Two cylinder heads of a small oil-free vacuum pump stand face to face, and this part carries about 25 L/min of air from one to the other, with its inside at up to 90 kPa below room pressure. Measured from the midplane between the heads, each head's socket opens at 21.5 mm and ends at 28.5 mm; it is 13 mm in diameter, with a 14 mm mouth that narrows to full size within 0.9 mm, and a 9 mm air passage leads on from its floor. A 10.5 × 1.5 mm FKM O-ring seals each end, the heads are pushed on by hand, screwed down separately and pulled off again at service, and 40,000 pieces a year must work in room air of 5 to 40 °C with traces of solvent vapour.

The heads are screwed down separately, so the link between them must seal without pulling on either. I use a plain tube, trapped between the socket floors, with an O-ring groove near each end.

- **Length:** 56 mm between floors 57 mm apart. The spare 1 mm takes up errors in the heads' positions. Slid fully to one side, the tube still sits 6 mm deep at the other.
- **Grooves:** 10.7 mm in diameter and 2 mm wide, starting 2 mm from the end. The ring has (13 − 10.7) / 2 = 1.15 mm of room, a squeeze of 23%, and always lies beyond the socket's lead-in.
- **Ends:** turned to 12.9 mm over 6 mm and chamfered, so they slide in by hand.
- **Bore:** 9 mm, to match the passages. It leaves 0.85 mm under the groove, where the vacuum causes only 0.09 × 5.35 / 0.85 = 0.6 MPa.

Sawn 6063-T6 tube of 13 × 9 mm needs turning only at its ends. Anodising, 10 µm thick, protects it from moist air.

The model, in OpenSCAD:

```openscad
// Transfer tube.

$fn = 96;

CYLINDER = 57;  // station of each cylinder
END_FACE = 35.5;
SOCKET_DEPTH = 7;
TUBE_D = 13;
TUBE_BORE = 9;
TUBE_L = 2 * (CYLINDER - END_FACE + SOCKET_DEPTH) - 1;
TUBE_PLAY = 0.1;
TUBE_GROOVE = 10.7;
TUBE_GROOVE_W = 2;
TUBE_RING = TUBE_L / 2 - 3;

// Half of the tube's outside, from its end to the middle.
function tube_profile() =
    let (
        r = (TUBE_D - TUBE_PLAY) / 2,
        end = TUBE_L / 2,
        near = TUBE_RING + TUBE_GROOVE_W / 2,
        far = TUBE_RING - TUBE_GROOVE_W / 2
    )
    [
        [r - 0.3, end], [r, end - 0.5],
        [r, near], [TUBE_GROOVE / 2, near], [TUBE_GROOVE / 2, far], [r, far],
        [r, end - SOCKET_DEPTH + 1], [TUBE_D / 2, end - SOCKET_DEPTH + 0.5]
    ];

half = concat([[TUBE_BORE / 2, TUBE_L / 2]], tube_profile());

module tube() {
    rotate_extrude()
        polygon(concat(
            [for (p = half) [p[0], -p[1]]],
            [for (i = [len(half) - 1 : -1 : 0]) half[i]]
        ));
}

tube();
```
